In a measuring machine, every air-bearing pad tilts freely on the ball end of a screw. The aluminium pad is too soft to bear the ball itself, so a small separate part goes between them.

- Ball: hardened steel, 6 mm in diameter, on the pad's axis.
- Pocket in the pad: 10.2 mm in diameter, with a flat floor. In some pads two disc springs, 10 mm outside and 5.2 mm inside, lie under the part.
- Height free for the part: 4.5 mm.
- Load: up to 1,080 N along the axis, with tilts of a fraction of a degree.
- The ball must centre itself, without play.
- Needed: 4,600 a year.

A ball centres itself without play in a cone. With a right-angled cone the 6 mm ball touches on a circle 4.24 mm across, well inside a cone that runs from a 6 mm mouth to a 3 mm hole.

The load on that circle is 1,080 x √2/(π x 4.24) = 115 N/mm. For steel on steel at a 3 mm radius, that gives a contact pressure of about 1.2 GPa. Soft steel would take a dent, and the pad would then stick instead of tilting. So the part is O1 tool steel, turned from ground rod, hardened through, and ground in the cone.

The outside is 10 mm, for an easy drop into the pocket. At 2.2 mm thick it is a plain washer. Its 3 mm hole is smaller than the springs' 5.2 mm bore, so the flat underside also bears on a spring's inner edge.

The part in CadQuery (millimetres):

```python
"""Pad seat. A hardened right-angled cone for the adjuster's ball."""

import cadquery as cq

SEAT_D, SEAT_T, SEAT_MOUTH, SEAT_HOLE = 10, 2.2, 6, 3

result = (
    cq.Workplane("XZ")
    .polyline([
        (SEAT_HOLE / 2, 0),
        (SEAT_D / 2, 0),
        (SEAT_D / 2, SEAT_T),
        (SEAT_MOUTH / 2, SEAT_T),
        (SEAT_HOLE / 2, SEAT_T - (SEAT_MOUTH - SEAT_HOLE) / 2),
    ])
    .close()
    .revolve(360, (0, 0, 0), (0, 1, 0))
)
```
